Saline bags drip on the top of a pump housing, whose rear half needs a lid; x runs forward and y to the right, as seen from the front, from the cart's axis, and heights count from the top of a metal plate inside. The plate has M4 threads at (−86, ±16), a 20 mm mast rises at (−81, −86), and a 26 mm neck at (−53, 92) passes just ahead of the lid. A rubber collar, 30 mm across, sits tight on the mast from 9.5 mm up, and a sponge ring, 48 mm across, is pressed down round the neck by a flare 14 mm up. In front the lid meets a formed skin whose rear edge leans back 8 degrees through x = −67, and below it a formed cover, 2.6 mm thick, whose upper edge lies 28 mm down at the front and 35 mm down at the back; that cover is 296 mm wide at x = −72 and 180 mm at its back, x = −118. Sponge strips of 6 × 2 mm are at hand, and 100 lids are needed a year.

The lid has to meet two formed skins, which scatter, and keep water out at both joints. Butted edges would leak, so it carries two lips, each 2 mm thick. One reaches 8.5 mm forward under the front skin, the other 6.5 mm down inside the rear cover. Each leaves 1.4 mm for the 2 mm sponge strip, which is squeezed by 30%. The front lip is broken over 30 mm where the neck passes; there the neck's sponge ring lies on lid and skin and covers the gap.

Lips on two sides would be undercuts in a mould. Printed in PA12 they need no tool, and paint closes the surface for wiping. The wall is 2.5 mm.

The mast passes through a 21 mm hole in an upstand 3 mm high, so water lying on the top does not run in. What runs down the mast drips off its collar, which overhangs the upstand by 3 mm all round. Two 11 mm pillars stand on the plate, 6.5 mm below the lid's top, and take the screws' squeeze. The top edges are well rounded, so drips run off and a cloth finds no corner.

CAD program (build123d, mm):

```python
"""Top cap. Closes the back from above; the mast passes through an upstand, and two lips carry seals under the front and inside the rear cover.

It is drawn in a frame that leans back 8 degrees with the front skin: x runs across to the brief's +y, y up and rearward, z forward and up.
The origin lies at the brief's x = -14, y = 0, 225 below the plate's top. REAR_ROWS and CHEEK_TOP count heights from the floor, where the plate's top is at 1138.
"""

import functools
import math
from collections import namedtuple
from build123d import *

X, Y, Z = Vector(1, 0, 0), Vector(0, 1, 0), Vector(0, 0, 1)
CUT = Mode.SUBTRACT
SIDES = (-1, 1)
Bore = namedtuple("Bore", "at along d depth kind", defaults=["through"])  # kind: through, blind, flat, sunk, seat, ream, ream blind, tap, tap blind
PITCH = {3: 0.5, 4: 0.7, 5: 0.8, 6: 1, 8: 1.25, 12: 1.75}
TAP_DRILL = {3: 2.5, 4: 3.3, 5: 4.2, 6: 5, 8: 6.8, 12: 10.2}
CLEAR = {3: 3.4, 4: 4.5, 5: 5.5, 6: 6.6, 8: 9}
SUNK_HEAD = 2.24  # ISO 10642, times d
LEAD_IN = 0.3
SEAL_GAP = 1.4
LAP_T = 2
SEAM = 0.5
BACK_X = -118
LID_WALL = 2.5
LEAN, PANEL_AT = 8, Vector(-14, 0, 913)
RIM_Z, PARTING = 52, -21
FRONT_ROWS = [(-36, 149.7, -264.7, 237.5, 10, 26, 0), (32, 146.2, -261.2, 234, 10, 26, 3), (RIM_Z, 140, -230, 222, 30, 32, 3.5), (RIM_Z, 128, -219, 213.5, 26, 27, 4.5), (0, 121, -186, 211, 24, 25, 5), (0, 110, -175, 200, 20, 20, 0)]
FRONT_WALL, REAR_WALL = 2.6, 2.6
REAR_ROWS = [(650, 12, -29, 56, 0), (650, 0, -29, 56, 10), (945, 0, -50, 72, 25), (1015, 0, -72, 90, 25), (1144.5, 0, -72, 90, 28), (1144.5, 30, -72, 90, 0)]
REAR_HALF = 149
CAP_SEAM = 203
LAP = 8.5
SKIRT = 7
CHEEK_TOP = 1128
MAST_AT = (-81, -86)
MAST_D = 20
UPSTAND = (24, 3)
POST_AT = (-53, 92)
POST_NECK = 26
HEAD_PLATE_T, CAP_SCREWS = 10, [(-86, s * 16) for s in SIDES]
PANEL_OUT = X.rotate(Axis.Y, -LEAN)
PANEL = Location(Plane(PANEL_AT, Y, PANEL_OUT))
FOOT_Z = CHEEK_TOP + HEAD_PLATE_T


def block(x, y, z, radius=0, axis=Axis.Z, mode=Mode.ADD):
    """A box between two x, two y and two z, its edges along axis rounded."""
    solid = Solid.make_box(x[1] - x[0], y[1] - y[0], z[1] - z[0], Plane((x[0], y[0], z[0])))
    add(solid.fillet(radius, solid.edges().filter_by(axis)) if radius else solid, mode=mode)


def peg(d, at, along, length, mode=Mode.ADD):
    add(Solid.make_cylinder(d / 2, length, Plane(at, z_dir=along)), mode=mode)


def turned(*profile, at=Plane.XY):
    """The solid that a profile of (radius, z) sweeps about z."""
    return at * Solid.revolve(Face(Wire.make_polygon([(r, 0, z) for r, z in profile])), 360, Axis.Z)


def span(size, middle=0):
    return middle - size / 2, middle + size / 2


def point_depth(d):
    return d / 2 / math.tan(math.radians(59))


def drill(holes):
    """Sinks each Bore: blind ones end in the drill's point, and a blind thread has three pitches of core hole beyond it."""
    tools = []
    for hole in holes:
        r, deep = hole.d / 2, hole.depth
        if hole.kind == "tap blind":
            core, end = TAP_DRILL[hole.d] / 2, deep + 3 * PITCH[hole.d]
            profile = [(r, -1), (r, deep), (core, deep), (core, end), (0, end + point_depth(2 * core))]
        elif hole.kind == "ream blind":
            profile = [(r, -1), (r, deep), (r - 0.1, deep), (r - 0.1, deep + 0.7), (0, deep + 0.7 + point_depth(hole.d - 0.2))]
        elif hole.kind == "blind":
            profile = [(r, -1), (r, deep), (0, deep + point_depth(hole.d))]
        elif hole.kind == "sunk":
            head, r = SUNK_HEAD * r, CLEAR[hole.d] / 2
            profile = [(head, -1), (head, 0), (r, head - r), (r, deep + 1), (0, deep + 1)]
        else:
            end = deep + (hole.kind not in ("flat", "seat"))
            profile = [(r, -1), (r, end), (0, end)]
        if "ream" in hole.kind or hole.kind == "seat":
            profile[:1] = [(r + LEAD_IN, -1), (r + LEAD_IN, 0), (r, LEAD_IN)]
        tools.append(turned((0, -1), *profile, at=Plane(hole.at, z_dir=hole.along)))
    add(tools, mode=CUT)


def outline(points, plane=Plane.XY):
    """A closed outline through (x, y, corner radius), as a face on plane."""
    marks = []
    for before, (x, y, r), after in zip(points[-1:] + points, points, points[1:] + points[:1]):
        corner = Vector(x, y)
        a, b = ((Vector(*p[:2]) - corner).normalized() for p in (before, after))
        half = math.radians(a.get_angle(b)) / 2
        marks.append([corner + a * (r / math.tan(half)), corner + (a + b).normalized() * (r / math.sin(half) - r), corner + b * (r / math.tan(half))] if r else [corner])
    edges = []
    for mark, following in zip(marks, marks[1:] + marks[:1]):
        edges += [Edge.make_three_point_arc(*mark)] if len(mark) > 1 else []
        edges.append(Edge.make_line(mark[-1], following[0]))
    return plane * Face(Wire(edges))


def mirrored(half):
    """The whole of a half outline that runs anticlockwise on the side of +y."""
    return [*half, *((x, -y, r) for x, y, r in half[::-1] if y)]


def inset(points, by):
    """An anticlockwise outline moved inward."""
    moved = []
    for before, (x, y, r), after in zip(points[-1:] + points, points, points[1:] + points[:1]):
        a, b = (Z.cross(Vector(q[0] - p[0], q[1] - p[1])).normalized() for p, q in ((before, (x, y)), ((x, y), after)))
        step = (a + b) * (by / (1 + a.dot(b)))
        moved.append((x + step.X, y + step.Y, r and max(r - math.copysign(1, a.cross(b).Z) * by, 1)))
    return moved


def skin(rows, section):
    """A solid lofted through section(*row). A row's last figure blends its crease over that length; its first two give the profile."""
    mix = lambda a, b, t: tuple(p + (q - p) * t for p, q in zip(a, b))
    runs, last = [], rows[0][:-1]
    for before, (*row, blend), after in zip(rows, rows[1:], rows[2:]):
        a, b = (mix(row, other, blend / math.dist(row[:2], other[:2])) for other in (before, after))
        runs += [[last, a], [a, mix(mix(a, b, 0.5), row, 0.5), b]] if blend else [[last, a]]
        last = b
    runs.append([last, rows[-1][:-1]])
    faces = [section(*runs[0][0]), section(*runs[-1][-1])]
    for run in runs:
        faces += Shell.make_loft([section(*row).outer_wire() for row in run], ruled=len(run) == 2).faces()
    return Solid(Shell(faces)).fix()


def front_outline(z, half, low, high, r_low, r_high):
    return outline([(-half, low, r_low), (half, low, r_low), (half, high, r_high), (-half, high, r_high)], Plane.XY.offset(z))


def front_row(a, b, z):
    """The outside of the front at a height between two of its rows."""
    (z0, *start, _), (z1, *end, _) = FRONT_ROWS[a], FRONT_ROWS[b]
    return [p + (q - p) * (z - z0) / (z1 - z0) for p, q in zip(start, end)]


POST_NOTCH = (POST_NECK + 4, 31)  # wide, deep


def rear_plan(by, shoulder, half):
    return inset(mirrored([(shoulder + 110, REAR_HALF + 4, 0), (shoulder, REAR_HALF - 1, 22 + by), (BACK_X, half, 14 + by)]), by)


@functools.cache
def rear_body(wall=0, ends=True):
    """The housing's whole back, of which the lid is the top, in the leaning frame: it is narrow below and swells into a shoulder above. Without ends it runs on straight."""
    section = lambda z, *plan: outline(rear_plan(*plan), Plane(PANEL.inverse() * Pos(0, 0, z)))
    rows = [(z + wall * ((k < 2) - (k > 3)), by + wall, shoulder, half, blend and blend - wall * (k in (1, 4))) for k, (z, by, shoulder, half, blend) in enumerate(REAR_ROWS)]
    return skin(rows if ends else [(*rows[1][:-1], 0), *rows[2:4], (*rows[4][:-1], 0)], section)


def in_panel(x, y, z):
    return (PANEL.inverse() * Pos(x, y, z)).position


def inside_front(by, heights):
    """What lies so far inside the front's outer wall, between two heights."""
    def section(z):
        half, low, high, r_low, r_high = front_row(0, 1, z)
        inward = FRONT_WALL + by
        return front_outline(z, half - inward, low + inward, high - inward, r_low - inward, r_high - inward).outer_wire()
    return Solid.make_loft([section(z) for z in heights], ruled=True)


def inside_rear(by):
    """What lies so far inside the upright top of the rear cover."""
    level, _, shoulder, half, _ = REAR_ROWS[3]
    return Solid.extrude(outline(rear_plan(REAR_WALL + by, shoulder, half), Plane(PANEL.inverse() * Pos(0, 0, level))), Plane(PANEL.inverse()).z_dir * 120)


def lap_band(outer, inner, heights, x=span(400)):
    """A band that follows the top of the front, inside it."""
    with BuildPart() as band:
        add(inside_front(outer, heights))
        add(inside_front(inner, (heights[0] - 1, heights[1] + 1)), mode=CUT)
        block(x, (CAP_SEAM, 300), span(200), mode=Mode.INTERSECT)
    return band.part


def skirt_band(outer, inner, v):
    """A band that follows the top of the rear cover, inside it."""
    with BuildPart() as band:
        add(inside_rear(outer))
        add(inside_rear(inner), mode=CUT)
        block(span(400), v, (-200, PARTING - SEAM), mode=Mode.INTERSECT)
    return band.part


BESIDE_POST = [(-200, POST_AT[1] - POST_NOTCH[0] / 2), (POST_AT[1] + POST_NOTCH[0] / 2, 200)]

top, up, edge, inner = REAR_ROWS[-1][0], Plane(PANEL.inverse()).z_dir, PARTING - SEAM, SEAL_GAP + LAP_T
with BuildPart() as cap:
    add(rear_body())
    with BuildPart(mode=CUT):
        add(rear_body(LID_WALL))
        add(lap_band(-5, inner, (edge - LID_WALL, PARTING)), mode=CUT)  # leaves the lips' roots
        add(skirt_band(-2, inner, (CAP_SEAM - 1, CAP_SEAM + LID_WALL)), mode=CUT)
    block(span(400), (CAP_SEAM, 300), (-200, edge), mode=Mode.INTERSECT)
    add([lap_band(SEAL_GAP, inner, (edge, PARTING + LAP), x) for x in BESIDE_POST])
    add(skirt_band(SEAL_GAP, inner, (CAP_SEAM - SKIRT, CAP_SEAM)))
    peg(UPSTAND[0], in_panel(*MAST_AT, top - 1), up, UPSTAND[1] + 1)
    for x, y in CAP_SCREWS:
        peg(11, in_panel(x, y, FOOT_Z), up, top - FOOT_Z - 1)
    drill([*(Bore(in_panel(x, y, top), -up, CLEAR[4], 9) for x, y in CAP_SCREWS), Bore(in_panel(*MAST_AT, top + UPSTAND[1]), -up, MAST_D + 1, 12)])

result = cap.part
```
